An arm of a lifting scissors is built from two upright steel plates, 10 thick and 120 apart. This part closes the arm's underside between its lower roller and its middle.

- Datum: the centre pin's axis; u runs along the arm.
- The plates' lower edges run straight from 57 below the arm's axis at u -900 to 85 below it at u 80. At u 0 their upper edges are 115 above it.
- A 100 mm roller turns between the plates at u -900.
- A 100 mm sleeve crosses at u 0, on the axis.
- Another 6 mm web, welded between the plates along their upper edges, closes the arm's top from u -835 to 845.
- From u 80 onward the underside must stay open for a hydraulic cylinder.
- The arm bends with up to 9.2 kN m at the centre pin, and off-centre loads twist it.
- Ten a year, used indoors.

Bending alone doesn't call for this piece. At the centre pin the two plates are 198 deep, and even with the 100 hole they would carry 9.2 kN m at about 100 MPa. Twist does: the plates and the top web alone make an open channel, which has hardly any stiffness against it, while a closed box has plenty.

So the web is a flat strip of 6 mm S355, 120 wide to fit between the plates and about 915 long. It runs from u -835, some 30 clear of the roller, to u 80, where the cylinder's opening begins. It passes the centre sleeve with some 22 to spare.

I set it 4 mm inside the plates' edges. That leaves a step along each side for the weld, so the bead doesn't stand out below the arm. With no bends or holes, it is only laser-cut, welded in and painted.

The part in CadQuery (millimetres):

```python
"""Lower web."""

from math import acos, atan2, cos, dist, sin
import cadquery as cq

ARM = 900
INNER_W = 140
INNER_T = 10
WEB_T = 6
WEB_INSET = 4
INNER_BELLY, INNER_ENDS = [(80, -85), (525, -82)], (57, 57)
INNER_BOX, ROD_WINDOW = (-835, 845), (80, 525)


def touch(point, u, r, side):
    """Where a line from point touches the circle of radius r about (u, 0)."""
    angle = atan2(point[1], point[0] - u) + side * acos(r / dist(point, (u, 0)))
    return u + r * cos(angle), r * sin(angle)


INNER_EDGE = touch(INNER_BELLY[0], -ARM, INNER_ENDS[0], -1), INNER_BELLY[0]
INNER_GAP = INNER_W - 2 * INNER_T


def on_edge(edge, u, lift):
    (u0, v0), (u1, v1) = edge
    return u, v0 + (v1 - v0) * (u - u0) / (u1 - u0) + lift


def make_lower_web():
    start, end = [on_edge(INNER_EDGE, u, WEB_INSET) for u in (INNER_BOX[0], ROD_WINDOW[0])]
    along = cq.Plane(
        origin=(start[0], start[1], 0),
        xDir=(end[0] - start[0], end[1] - start[1], 0),
        normal=(0, 0, 1),
    )
    return (
        cq.Workplane(along)
        .rect(dist(start, end), WEB_T, centered=False)
        .extrude(INNER_GAP / 2, both=True)
    )


result = make_lower_web()
```
